The front of a hot-swap drive tray carries its handle, latch and lights within a 77 x 17 mm bay and lets 0.5 l/s of air in; UL 94 V-0, 200,000 a year. From the centre of the crossbar it is screwed to (x right, y rearward, z up), 2 mm screws enter at x ±29, z 0, 1.6 mm peg holes lie at x ±26.3, z 5.3, and 1.5 mm light pipes end at x -33.5, y -10, z ±2.3. A lever with a hub 10 mm high turns on a 2 mm pin at (32.5, -9.3) that loads its bearings with 152 N, folds flat leftward to x -7 and opens 62° to a stop; a 5 x 8.4 mm button at x -12.9 slides 1.4 mm on ribs 2 wide and 10.8 high, a pawl turns on 2 mm trunnions, 6.6 long, at (-8.1, -1.3, -1.6), and a 0.07 mm spring shield wraps the back, its edge bands 0.6 mm wide needing 0.6 mm of slide.

So many bearings and guides in one small front call for an injection moulding. I use PC-ABS V-0, drawn front to rear, with side cores for the pin holes and the shield's grooves.

The body is 73.5 x 15 mm, which leaves room for the shield's fingers. At the right, curved lips receive the lever and end in two ears 10.2 mm apart. Pads make each ear 1.95 mm thick at the pin, so bearing is 152 / (2 × 1.95 × 2) = 19 MPa. A wedge behind each ear meets the lever at 62°.

Air enters by a window 9.2 mm high and by 22 hexagons, 3 mm across flats, behind the lever. The indicator block is cored to side walls of 1.1 mm, and 3.3 mm funnels lead the light pipes into their holes.

The right screw's boss is 4.4 mm across, over twice the screw. The shield's grooves are 0.4 mm deep and 1.6 long, so the bands can slide.

The model, in FreeCAD:

```python
"""Bezel."""

import FreeCAD as App
import Part
from FreeCAD import Vector
from math import cos, radians, sin, tan

DRAFT, PLAY = 0.5, 0.2
SHIELD_T = 0.07
LEFT, RIGHT, BEZEL_H, BEZEL_R, EDGE_R, BACK_R = -37.3, 36.2, 15, 1.4, 1, 1.3
BACK, FACE, WALL = -SHIELD_T, -10, 1.4
FLOOR = BACK - WALL
WINDOW_X, WINDOW_H, STEP_X, RECESS_H = -26.2, 9.2, -9.5, 12
BLOCK_WALL, FUNNEL_D = 1.1, 3.3
HEX_AF = 3
HEX_PITCH = 4.1
HEX_X = -3.5
HEX_COUNT = 8
DOT_X, DOT_Z = -33.5, 2.3
SCREW_X, BOSS_D, BOSS_Y, EAR_R, EAR_GAP = 29, 4.4, -6.4, 2.5, 10.2
PILOT_D = 1.6
PEG_X = 26.3
PEG_Z = 5.3
PEG_D = 1.5
PEG_L = 1.3
BAND_W, BAND_R, BAND_SUNK, BAND_SLIDE, CROWN_R = 0.6, 0.3, 0.45, 0.6, 4  # a band slides forward as its fingers flatten
LONG_ROW = (11, 6.72, 2.8, 0.9, 42, 0.8, 35, BAND_SUNK)
LAND = 0.2  # the windows between the fingers stop short of the folds
PIVOT, OPEN = (32.5, -9.3), 62
LEVER_L = 39.5
LIP_ARC = [(-LEVER_L, 0), (-20, -0.8), (0, -2.7)]
HUB_H = EAR_GAP - PLAY
CAM_T = 1.6
TOE = [(3.4, -1), (8, 0), (8, 1.4), (0.8, 2.6)]  # bears in the slot of the bay's wall
PIN_HEAD_D = 2.8
EAR_BORE = 2.1
PAD_X = -12.9
PAD_W = 5
PAD_Y = -12.3
GUIDE_W = 2
GUIDE_H = 10.8
GUIDE_Y = -8.3
CHEEK = 1.1
ROCKER, TRUNNION_D, TRUNNION_L, PAWL_T, PAWL_Z = (-8.1, -1.3), 2, 6.6, 2.4, -1.6
PIPE_BORE = 1.7


def turned(point, angle, about=(0, 0)):
    """A point of the plan, turned about the origin and then moved to another place."""
    (x, y), a = point, radians(angle)
    return x * cos(a) - y * sin(a) + about[0], x * sin(a) + y * cos(a) + about[1]


def block(xs, ys, zs):
    """A box between two values on each axis."""
    spans = [sorted(s) for s in (xs, ys, zs)]
    return Part.makeBox(*(b - a for a, b in spans), Vector(*(a for a, _ in spans)))


def patch(xs, height, y, r=0):
    """A rectangle between two values of x, centred in height, with rounded corners if r is given."""
    (x0, x1), h = xs, height / 2
    if not r:
        corners = [Vector(x0, y, -h), Vector(x1, y, -h), Vector(x1, y, h), Vector(x0, y, h)]
        return Part.makePolygon(corners + corners[:1])
    s = r * (1 - cos(radians(45)))
    p = [Vector(x, y, z) for x, z in [
        (x0 + r, -h), (x1 - r, -h), (x1 - s, s - h),
        (x1, r - h), (x1, h - r), (x1 - s, h - s),
        (x1 - r, h), (x0 + r, h), (x0 + s, h - s),
        (x0, h - r), (x0, r - h), (x0 + s, s - h),
    ]]
    edges = []
    for i in range(0, 12, 3):
        edges.append(Part.LineSegment(p[i], p[i + 1]).toShape())
        edges.append(Part.Arc(p[i + 1], p[i + 2], p[(i + 3) % 12]).toShape())
    return Part.Wire(edges)


def arched(points):
    """A closed wire: an arc through the first three points, then straight lines through the others."""
    arc = Part.Arc(*points[:3]).toShape()
    return Part.Wire([arc] + Part.makePolygon(points[2:] + points[:1]).Edges)


def rim(shape, y):
    """The edges of a shape that lie at one y."""
    return [e for e in shape.Edges if all(abs(v.Y - y) < 1e-5 for v in e.Vertexes)]


def both(size, about=0):
    return about - size / 2, about + size / 2


def lean(depth):
    """How far a drafted wall moves over a depth."""
    return depth * tan(radians(DRAFT))


def drafted(xs, height, start, end, r=0):
    """A patch run from one y to another and narrowing by the draft."""
    n = lean(abs(end - start))
    narrow = patch((xs[0] + n, xs[1] - n), height - 2 * n, end, r - n if r else 0)
    return Part.makeLoft([patch(xs, height, start, r), narrow], True, True)


def drafted_pin(x, d, start, end):
    """A round pin that runs from one y toward the front and narrows by the draft."""
    length = start - end
    return Part.makeCone(d / 2, d / 2 - lean(length), length, Vector(x, start, 0), Vector(0, -1, 0))


def bent_end(start, heading, bends, last, t):
    """Where the middle line of a bent strip ends; positive angles turn left."""
    x, y = start
    for flat, angle, r in bends:
        a, b = radians(heading), radians(heading + angle)
        radius = (r + t / 2) * (1 if angle > 0 else -1)
        x += flat * cos(a) + radius * (sin(b) - sin(a))
        y += flat * sin(a) + radius * (cos(a) - cos(b))
        heading += angle
    return x + last * cos(radians(heading)), y + last * sin(radians(heading))


def landed(start, heading, bends, level, angle, r, t):
    """The bends, and a last one after which the strip's middle runs flat at this level."""
    reached = bent_end(start, heading, bends, 1, t)[1]
    return bends + [(1 + (reached - level - (r + t / 2) * (1 - cos(radians(angle)))) / sin(radians(abs(angle))), angle, r)]


def finger_end(row):
    """The end of a finger's middle line."""
    inside, fold, r, dive, sunk = row[3:]
    start = (SHIELD_T / 2, -inside - LAND)
    bends = landed(start, 90, [(LAND, fold, r), (2 * LAND, 90 - fold + dive, CROWN_R)], SHIELD_T / 2 - sunk, -dive, BAND_R, SHIELD_T)
    return bent_end(start, 90, bends, BAND_W, SHIELD_T)


def finger_gaps(row):
    """A row's whole width, and the middles of its windows."""
    count, pitch, wide = row[:3]
    return (count - 1) * pitch + wide, [(k + 1 - count / 2) * pitch for k in range(count - 1)]


def honeycomb(first, last):
    """Middles of the hexagons from column first to last: a middle row, and one between them above and below."""
    row = HEX_PITCH * sin(radians(60))
    return [(HEX_X + k * HEX_PITCH, 0) for k in range(first, last + 1)] + [
        (HEX_X + (k + 0.5) * HEX_PITCH, z) for k in range(first, last) for z in (-row, row)]


BEZEL_HEXES = honeycomb(0, HEX_COUNT - 1)
PEGS = [(-PEG_X, PEG_Z), (PEG_X, PEG_Z)]
BAND_END = BACK + finger_end(LONG_ROW)[0]
GROOVE_Y = (BAND_END - BAND_SLIDE, BAND_END + BAND_W + 2 * PLAY)


def guide(play, rear):
    """The button's two ribs, or with play the bezel's grooves for them."""
    return drafted(both(GUIDE_W + play, PAD_X), GUIDE_H + play, rear, GUIDE_Y)


bezel = drafted((LEFT, RIGHT), BEZEL_H, FLOOR, FACE, BEZEL_R)
bezel = bezel.makeFillet(EDGE_R, rim(bezel, FACE))
bezel = bezel.cut(block((STEP_X, RIGHT), (FACE, FLOOR), both(BEZEL_H)))

# Right of the indicator block: the curved lips that the lever shuts on, ending in the hinge ears
lip = [turned(p, 0, PIVOT) for p in LIP_ARC]
tip_y = lip[-1][1] - 0.4
lips = Part.Face(arched([Vector(x, y, -BEZEL_H) for x, y in [
    *lip,
    (RIGHT + PLAY, tip_y),
    (RIGHT + PLAY, FLOOR),
    (STEP_X, FLOOR),
    (STEP_X, lip[0][1]),
]])).extrude(Vector(0, 0, 2 * BEZEL_H))
lips = lips.makeFillet(EAR_R, rim(lips, tip_y))
bezel = bezel.fuse(lips.common(drafted((LEFT, RIGHT), BEZEL_H, FLOOR, PAD_Y - 1, BEZEL_R)))
back = Part.Face(patch((LEFT, RIGHT), BEZEL_H, BACK, BEZEL_R)).extrude(Vector(0, -WALL, 0))
bezel = bezel.fuse(back.makeFillet(BACK_R, rim(back, BACK)))

# Window and lever recess, both widening toward the front
stem = PAD_X + PAD_W / 2
wider = lean(FLOOR - (PAD_Y - 1))
window = drafted((WINDOW_X - wider, RIGHT), WINDOW_H + 2 * wider, PAD_Y - 1, FLOOR, 0.4 + wider)
recess = drafted((STEP_X - wider, RIGHT + 1 + wider), RECESS_H + 2 * wider, PAD_Y - 1, FLOOR)
bezel = bezel.cut(window.fuse(recess))
bezel = bezel.cut(block((WINDOW_X + PLAY, stem + PLAY), (FLOOR, BACK), both(WINDOW_H - PLAY)))
sections = []
for y, af in [(BACK, HEX_AF), (FLOOR, HEX_AF - 2 * WALL * tan(radians(2 * DRAFT)))]:
    r = af / 2 / cos(radians(30))
    corners = [Vector(r * cos(radians(a)), y, r * sin(radians(a))) for a in range(30, 390, 60)]
    sections.append(Part.makePolygon(corners + corners[:1]))
hexagon = Part.makeLoft(sections, True, True)
bezel = bezel.cut([hexagon.translated(Vector(x, 0, z)) for x, z in BEZEL_HEXES])

# The indicator block is cored out from behind, and funnels lead the light pipes into their holes
core_depth = BACK - (FACE + WALL)
sections = []
for y, r in [(FACE + WALL, BOSS_D / 2 + lean(core_depth)), (BACK, BOSS_D / 2)]:
    sections.append(arched([
        Vector(-SCREW_X, y, -r),
        Vector(-SCREW_X - r, y, 0),
        Vector(-SCREW_X, y, r),
        Vector(WINDOW_X, y, r),
        Vector(WINDOW_X, y, -r),
    ]))
post = Part.makeLoft(sections, True, True)
hollow = drafted((LEFT + BLOCK_WALL, WINDOW_X - BLOCK_WALL), RECESS_H, BACK, FACE + WALL, 0.5)
bezel = bezel.cut(hollow.cut(post))
for z in (DOT_Z, -DOT_Z):
    start, forward = Vector(DOT_X, FACE + WALL, z), Vector(0, -1, 0)
    funnel = Part.makeCone(FUNNEL_D / 2, 0, FUNNEL_D / 2, start, forward)
    bezel = bezel.cut(funnel.fuse(Part.makeCylinder(PIPE_BORE / 2, 2 * WALL, start, forward)))

# Pegs and screw bosses
for x, z in PEGS:
    peg = Part.makeCylinder(PEG_D / 2, PEG_L, Vector(x, BACK, z), Vector(0, 1, 0))
    bezel = bezel.fuse(peg.makeChamfer(0.3, rim(peg, BACK + PEG_L)))
bezel = bezel.fuse(drafted_pin(SCREW_X, BOSS_D, FLOOR, BOSS_Y))
for x, y in [(SCREW_X, BOSS_Y + 1), (-SCREW_X, FACE + WALL)]:
    bezel = bezel.cut(drafted_pin(x, PILOT_D, BACK, y))

# The button's guides and the pawl's bearings
bezel = bezel.cut(guide(PLAY, BACK))
seat = TRUNNION_D + PLAY
bezel = bezel.fuse(block(
    (stem + PLAY, ROCKER[0] + seat / 2 + CHEEK),
    (FLOOR, ROCKER[1] - seat / 2 - CHEEK),
    (-RECESS_H / 2 - PLAY, PAWL_Z + TRUNNION_L / 2 + PLAY + CHEEK),
))
bezel = bezel.cut(block((stem, ROCKER[0] + seat / 2), (GUIDE_Y, BACK), both(PAWL_T + PLAY, PAWL_Z)))
bearing = arched([Vector(x, y, PAWL_Z - TRUNNION_L / 2 - PLAY) for x, y in [
    (ROCKER[0] - seat / 2, ROCKER[1]),
    (ROCKER[0], ROCKER[1] - seat / 2),
    (ROCKER[0] + seat / 2, ROCKER[1]),
    (ROCKER[0] + seat / 2, ROCKER[1] + seat),
    (ROCKER[0] - seat / 2, ROCKER[1] + seat),
]])
bezel = bezel.cut(Part.Face(bearing).extrude(Vector(0, 0, TRUNNION_L + 2 * PLAY)))

toe = [turned([a + (b - a) * k for a, b in zip(TOE[2], TOE[3])], OPEN, PIVOT) for k in (0.1, 0.45)]
wide, gaps = finger_gaps(LONG_ROW)
for up in (1, -1):
    # A pad thickens the hinge ear, and a stop meets the open lever's toe
    pad = Part.Face(arched([Vector(x, y, up * EAR_GAP / 2) for x, y in [
        (PIVOT[0] - EAR_R, PIVOT[1]),
        (PIVOT[0], PIVOT[1] - EAR_R),
        (PIVOT[0] + EAR_R, PIVOT[1]),
        (PIVOT[0] + EAR_R, FLOOR),
        (PIVOT[0] - EAR_R, FLOOR),
    ]])).extrude(Vector(0, 0, up * ((RECESS_H - EAR_GAP) / 2 + PLAY)))
    corners = [Vector(x, y, up * (HUB_H / 2 - CAM_T)) for x, y in [
        (toe[0][0], FLOOR), *toe, (toe[1][0] - CHEEK, toe[1][1]), (toe[1][0] - 2 * CHEEK, FLOOR)]]
    stop = Part.Face(Part.makePolygon(corners + corners[:1])).extrude(
        Vector(0, 0, up * ((RECESS_H - HUB_H) / 2 + CAM_T + PLAY)))
    bezel = bezel.fuse(pad).fuse(stop)
    # The shield's band snaps into a groove, before the lands between its fingers.
    sunk = (up * (BEZEL_H / 2 - BAND_SUNK), up * BEZEL_H / 2)
    groove = block((-wide / 2 - PLAY, RIGHT), (GROOVE_Y[0], BACK), sunk)
    for x in gaps:
        groove = groove.cut(block(both(LONG_ROW[1] - LONG_ROW[2] - 2 * PLAY, x), (GROOVE_Y[1], BACK), sunk))
    bezel = bezel.cut(groove)
    ear, inward = Vector(*PIVOT, up * BEZEL_H / 2), Vector(0, 0, -up)
    bezel = bezel.cut(Part.makeCylinder(EAR_BORE / 2, BEZEL_H / 2, ear, inward))
    bezel = bezel.cut(Part.makeCylinder(PIN_HEAD_D / 2 + PLAY, BAND_SUNK, ear, inward))

result = bezel.removeSplitter()
Part.show(result)
```
